A light, hollow plastic stand carries a 100 g model fish high above a bench that gets splashed. This part closes the stand's open bottom and keeps it from tipping.

Datum: x and y from the post's axis, z from the bench, in mm.
- Adds at least 80 g, as low as possible.
- Seats against four pillars that end at z 5, with 2.3 mm pilot holes for 2.9 mm tapping screws (heads 2.4 high) at (-14, -22), (30, -20), (34, 22) and (-18, 28).
- Fits the opening, whose corners at z 5 are (-54.5, 6), (-34.2, -26), (-31.3, -27.8), (2.3, -31.7), (5.1, -32.3), (65.1, -19.7), (70.7, -17.2), (60.4, 17), (58.5, 21.4), (16, 39.8), (10.7, 41.3), (-29.8, 33.5), (-34.3, 31.7) and (-52.5, 9.7). It widens downward.
- Leaves room for stick-on feet beneath.
- 5 a year.

The part is ballast first, so it should be dense and fill the whole opening. Stainless steel 304 needs no coat on a wet bench. At 2 mm thick, the outline's 6,470 mm² weighs 6,470 × 2 × 0.0079 = 102 g, against the 80 g asked.

Pillar ends at 5 mm leave 3 mm under the sheet. That takes a stock rubber foot, and the 2.4 mm screw heads stay 0.6 mm off the bench.

The outline follows the opening, 0.4 mm inside it all round, so the plate drops in without filing. Four 3.2 mm holes pass the tapping screws with a little play for the pillars' positions. A flat sheet with an odd outline suits laser cutting, which needs no tool for five pieces. Tumbling takes off the burr.

The part in FreeCAD (millimetres):

```python
"""Base floor. x and y are from the post's axis; z 0 is the sheet's underside, which sits 3 mm above the bench."""

import FreeCAD as App
import Part
from FreeCAD import Vector

CLEAR = 3.2
CORNERS = {
    "m1": (-41, -11, 39), "m2": (-17, -26, 41), "m3": (6, -31, 42), "m4": (58, -11, 34),
    "m5": (44, 20, 36), "m6": (5, 30, 38), "m7": (-30, 18, 34),
    "b1": (-61, 9, 0), "b2": (-36, -32, 0), "b3": (5, -37, 0), "b4": (78, -21, 0),
    "b5": (65, 24, 0), "b6": (12, 48, 0), "b7": (-38, 38, 0),
}
# the rock's edges that rise from the bench, in order around it
RISING_EDGES = """b1 m1, b2 m1, b2 m2, b3 m2, b3 m3, b4 m3, b4 m4,
    b5 m4, b5 m5, b6 m5, b6 m6, b7 m6, b7 m7, b1 m7"""
ROOM_CENTRE, ROOM_SCALE = (5, 3, 0), (0.94, 0.9, 0.95)  # the hollow is the same shape, smaller
FLOOR_T = 2
FLOOR_Z = 3
FLOOR_SCREWS = [(-14, -22), (30, -20), (34, 22), (-18, 28)]


def room_outline(level):
    corner = {name: Vector(*(c + (v - c) * f for v, c, f in zip(at, ROOM_CENTRE, ROOM_SCALE))) for name, at in CORNERS.items()}
    points = []
    for edge in RISING_EDGES.split(","):
        low, high = [corner[name] for name in edge.split()]
        p = low + (high - low) * ((level - low.z) / (high.z - low.z))
        points.append(Vector(p.x, p.y, 0))
    return Part.Face(Part.makePolygon(points + points[:1]))


blank = room_outline(FLOOR_Z + FLOOR_T).makeOffset2D(-0.4, join=2)
floor = blank.extrude(Vector(0, 0, FLOOR_T))
screws = [Part.makeCylinder(CLEAR / 2, FLOOR_T + 2, Vector(x, y, -1)) for x, y in FLOOR_SCREWS]

result = floor.cut(screws)
Part.show(result)
```
